In a welding robot's forearm joint, cables pass through a reducer whose bore spins at up to 2,450 rpm. We need a fixed lining that keeps them off it.

Measure from the outer face of the fixed rear plate. The plate is 6.35 mm thick, with a 55.3 mm hole on the axis and four M4 threads on a 66 mm circle. From 12 to 82 mm in, the spinning bore is 57 mm. Beyond it the slowly turning output has bores of 57 and then 60 mm, ending at 99 mm. All of these must be covered.

A 26 mm torch cable, with a 4 mm sensor lead along it, and a 16 mm bundle of leads lie side by side inside. They slide a little and twist ±150 degrees, millions of times, and the leads bend away right behind the plate. It's dry in there. 300 a year.

Cables rub here all their life, so the lining should be smooth, slippery and free of hard edges. I turn it from acetal, which also does no harm if it ever touches the spinning bore.

The torch cable, its sensor lead and the bundle need 46 mm side by side, and the spinning bore is 57. A 50 mm bore in a 55 mm tube gives the cables 4 mm of play, leaves a 2.5 mm wall, and keeps 1 mm of air all round to the moving part.

The tube reaches 104 mm in from the plate's face, about 5 mm past the last turning edge. It is held at one end only, by a flange 76 mm across and 5 mm thick with four 4.5 mm holes on the 66 mm circle. The rear mouth is rounded to 3 mm, because the leads turn off right behind it. The front mouth gets 1.5 mm, which is what the thin wall allows.

The model, in CadQuery:

```python
"""Roll sleeve. Lines the spinning bore of the roll reducer."""

import cadquery as cq

CLEAR = {3: 3.4, 4: 4.5, 5: 5.5, 6: 6.6, 8: 9, 10: 11, 12: 13.5, 16: 17}

ROLL_SLEEVE = (55, 50, 76, 5, 104)  # outside, bore, flange, its thickness, length
ROLL_SLEEVE_BOLTS, SLEEVE_MOUTHS = (66, 4, 45), (3, 1.5)  # the radii of its rear and front mouth

outside, bore, flange, thickness, length = ROLL_SLEEVE
pcd, count, start = ROLL_SLEEVE_BOLTS

ROLL_SLEEVE_OUTSIDE = [
    (flange / 2, -thickness),
    (flange / 2, 0),
    (outside / 2, 0),
    (outside / 2, length - 1),
    (outside / 2 - 0.5, length),
]

sleeve = (
    cq.Workplane("XZ")
    .polyline([(bore / 2, -thickness), *ROLL_SLEEVE_OUTSIDE, (bore / 2, length)])
    .close()
    .revolve(360, (0, 0, 0), (0, 1, 0))
)
sleeve = sleeve.faces("<Z").edges(cq.selectors.RadiusNthSelector(0)).fillet(SLEEVE_MOUTHS[0])
sleeve = sleeve.faces(">Z").edges(cq.selectors.RadiusNthSelector(0)).fillet(SLEEVE_MOUTHS[1])

ROLL_SLEEVE_HOLES = (
    cq.Workplane("XY", origin=(0, 0, -thickness))
    .polarArray(pcd / 2, start, 360, count)
    .circle(CLEAR[4] / 2)
    .extrude(thickness + 2)
)

result = sleeve.cut(ROLL_SLEEVE_HOLES)
```
